Each footrest of a wheelchair hangs on an adjustable leg. Design its lower, sliding member; 20 a year, the same for both sides.

Datum: the middle of the hinge block's level top face, 22 × 40 mm, to which it is fixed for good. Measure up along the leg, which leans 17° from upright, in the direction of the block's 40 mm length.

It slides inside a hanger tube of 21.4 mm bore. At the shortest setting the hanger's lower end is at 122 mm, and its straight bore stops at 230 mm where a bend begins. Two M6 bolts cross the hanger fore and aft, at 140 and 164 mm. The leg must lengthen by at least 40 mm, always held by both bolts.

A foot may press with 1,000 N, 80 mm to the side of the hinge block.

The member must slide in a 21.4 mm bore, so it is a 21 × 2 mm tube in S355, sawn to about 224 mm. That fills the hanger's straight bore and stops 7 mm short of its bend.

The bolts are 24 mm apart. Four 6.6 mm holes at the same pitch, from 140 to 212 mm, give three settings and 48 mm of range, with both bolts in use each time.

The longest setting is the worst. An open hole then lies just below the hanger, 164 mm up. The foot's load bends the tube there by 80 N m sideways, 154 MPa, and by 48 N m fore and aft, about 160 MPa across the hole. Together that is about 220 MPa, against a yield of 355 MPa.

The foot is cut at 17°, so it sits flat on the hinge block for welding. Coating follows the weld.

CAD program (FreeCAD, mm):

```python
"""Leg tube."""

import math
import FreeCAD as App
import Part
from FreeCAD import Vector

Y = Vector(0, 1, 0)
CLEAR = {2.2: 2.6, 2.5: 3, 2.9: 3.4, 3: 3.4, 4: 4.5, 5: 5.5, 6: 6.6, 8: 9}


def across(at, along, d, width):
    """A hole through both walls of a tube."""
    return Part.makeCylinder(d / 2, width + 2, at - along * (width / 2 + 1), along)


WALL = 2
HANGER_Z = 520
HANGER_LEAN = 17
HANGER_BOLTS = (104, 128)
HINGE_Z = 253
BLOCK_W = 22
LEG_D = 21
LEG_FOOT = (HANGER_Z - HINGE_Z - BLOCK_W / 2) / math.cos(math.radians(HANGER_LEAN))  # from the datum up to the corner where the centre lines of the hanger's bend meet; HANGER_BOLTS are measured down from there
LEG_END = LEG_FOOT - 44
LEG_HOLES = [across(Vector(0, 0, LEG_FOOT - HANGER_BOLTS[1] + i * (HANGER_BOLTS[1] - HANGER_BOLTS[0])), Y, CLEAR[6], LEG_D) for i in range(4)]  # three lengths

start = Vector(0, 0, -LEG_D)
outside = Part.makeCylinder(LEG_D / 2, LEG_END + LEG_D, start)
inside = Part.makeCylinder(LEG_D / 2 - WALL, LEG_END + LEG_D, start)
leg = outside.cut(inside)

size = 3 * LEG_D
below = Part.makeBox(size, size, size, Vector(-size / 2, -size / 2, -size))
below.rotate(Vector(0, 0, 0), Vector(1, 0, 0), HANGER_LEAN)
leg = leg.cut(below)

for hole in LEG_HOLES:
    leg = leg.cut(hole)

result = leg
Part.show(result)
```
